- Driven wheel of an industrial sewing head, also turned by hand to place the needle.
- A 20 mm flat belt runs on it. The motor's pulley is chosen for a 150 mm wheel.
- Datum: the shaft's shoulder. From there the shaft is 12 mm in diameter and 29.5 mm long, with a 4 × 4 × 20 mm key at mid-length, standing 1.5 mm proud.
- The machine's flat end wall stops 0.2 mm short of the shoulder. A bronze bush, 20 mm outside, ends flush with it, and the wheel must bear on that bush to limit the shaft's end float.
- Torque 2.8 N m at up to 2,200 rpm.
- A fitter must be able to lock and free the wheel with a hex key.
- 400 a year; dusty mill.

At 150 mm and 2,200 rpm the rim runs at 17 m/s. Its hoop stress is about 7,200 × 17.3² = 2.2 MPa, so cast iron is safe, and a sand casting suits 400 a year. Rim, hub and bore are turned in one chucking, so the belt's face runs true to the shaft; the keyway is broached.

The hub's inner end is 28 mm across, and its face stands 2.5 mm proud of the web. It meets the bush while the rim stays clear of the wall. A full 28 mm face would reach 4 mm past the bush all round, so it would rub on the iron wall too, and on the wall alone if the bush sat slightly deep. The face is therefore turned back 0.5 mm outside a 19 mm circle, so that what bears stays 0.5 mm inside the bush's edge and misses the wall even then. A 6 mm web carries a dished rim, with a 21 mm land for the belt. The belt runs within the hub's length. The land is only 0.5 mm wider than the belt on each side, and from a plain cylinder the belt could run off. The land therefore has a rounded crown 0.4 mm high, with the full 150 mm diameter at the middle of its width.

The key takes 2.8 / 0.006 = 467 N. An M5 set screw stops the wheel from sliding off. A square-on key would strike the rim, so the screw's hole leans outward by 12°.

CAD program (FreeCAD, mm):

```python
"""Handwheel."""

import math

import FreeCAD as App
import Part
from FreeCAD import Vector

FREE = 0.03
WHEEL_D, WHEEL_W, WHEEL_BORE, HUB_L, WHEEL_BACK, WHEEL_WEB, WHEEL_BEVEL = 150, 27, 12, 29.5, 2.5, 8.5, 3
WHEEL_CROWN = 0.4  # height of the land's crown, which keeps the belt on
BEARING_D, RELIEF = 19, 0.5  # the hub's face bears on the bush inside this circle, and is turned back outside it
WHEEL_KEY = (4, 20, 2.5)  # DIN 6885 A: width, length, depth in the shaft
SCREW_D, SCREW_DEPTH = 5, 8.5


def corner_arc(before, corner, after, radius):
    """Start, middle and end of the arc that rounds a corner."""
    u, v = (before - corner).normalize(), (after - corner).normalize()
    half = u.getAngle(v) / 2
    setback = radius / math.tan(half)
    middle = corner + (u + v).normalize() * (radius / math.sin(half) - radius)
    return corner + u * setback, middle, corner + v * setback


def wheel_section():
    """Half the wheel's section, (r, z), with its rounded corners."""
    r, inside, top = WHEEL_D / 2, WHEEL_D / 2 - 4.5, WHEEL_W + WHEEL_BACK
    land = [(r - WHEEL_CROWN, WHEEL_WEB), (r, (WHEEL_WEB + top) / 2), (r - WHEEL_CROWN, top)]  # an arc through three points
    corners = [
        land[2], (inside, top), (inside - 1, 12), (52, WHEEL_WEB), (11.5, WHEEL_WEB), (10.5, HUB_L), (0, HUB_L), (0, 0),
        (BEARING_D / 2, 0), (BEARING_D / 2, RELIEF), (14, RELIEF), (16, WHEEL_BACK), (r - WHEEL_BEVEL, WHEEL_BACK), land[0],
    ]
    radii = {(16, WHEEL_BACK): 3, (inside - 1, 12): 6, (52, WHEEL_WEB): 20, (11.5, WHEEL_WEB): 3}

    edges = [Part.Arc(*[Vector(x, 0, z) for x, z in land]).toShape()]
    points = [Vector(x, 0, z) for x, z in corners]
    start = points[0]
    for i in range(1, len(points)):
        if corners[i] in radii:
            first, middle, last = corner_arc(points[i - 1], points[i], points[i + 1], radii[corners[i]])
            edges.append(Part.LineSegment(start, first).toShape())
            edges.append(Part.Arc(first, middle, last).toShape())
            start = last
        else:
            edges.append(Part.LineSegment(start, points[i]).toShape())
            start = points[i]
    return Part.Face(Part.Wire(edges))


wheel = wheel_section().revolve(Vector(0, 0, 0), Vector(0, 0, 1), 360)

bore = Part.makeCylinder(WHEEL_BORE / 2, HUB_L)

# The keyway, toward +x
key_width = WHEEL_KEY[0] + FREE
keyway = Part.makeBox(
    WHEEL_BORE / 2 + WHEEL_KEY[0] - WHEEL_KEY[2] + 0.3, key_width, HUB_L, Vector(0, -key_width / 2, 0)
)

# The set screw's hole leans, so that a hex key clears the rim
lean = math.radians(78)
direction = Vector(math.sin(lean), 0, math.cos(lean))
screw = Part.makeCylinder(
    SCREW_D / 2,
    SCREW_DEPTH + 2,
    Vector(WHEEL_BORE / 2 + 0.4, 0, HUB_L - 7) + direction * (5 - SCREW_DEPTH),
    direction,
).rotated(Vector(0, 0, 0), Vector(0, 0, 1), 150)

result = wheel.cut(bore).cut(keyway).cut(screw)
Part.show(result)
```
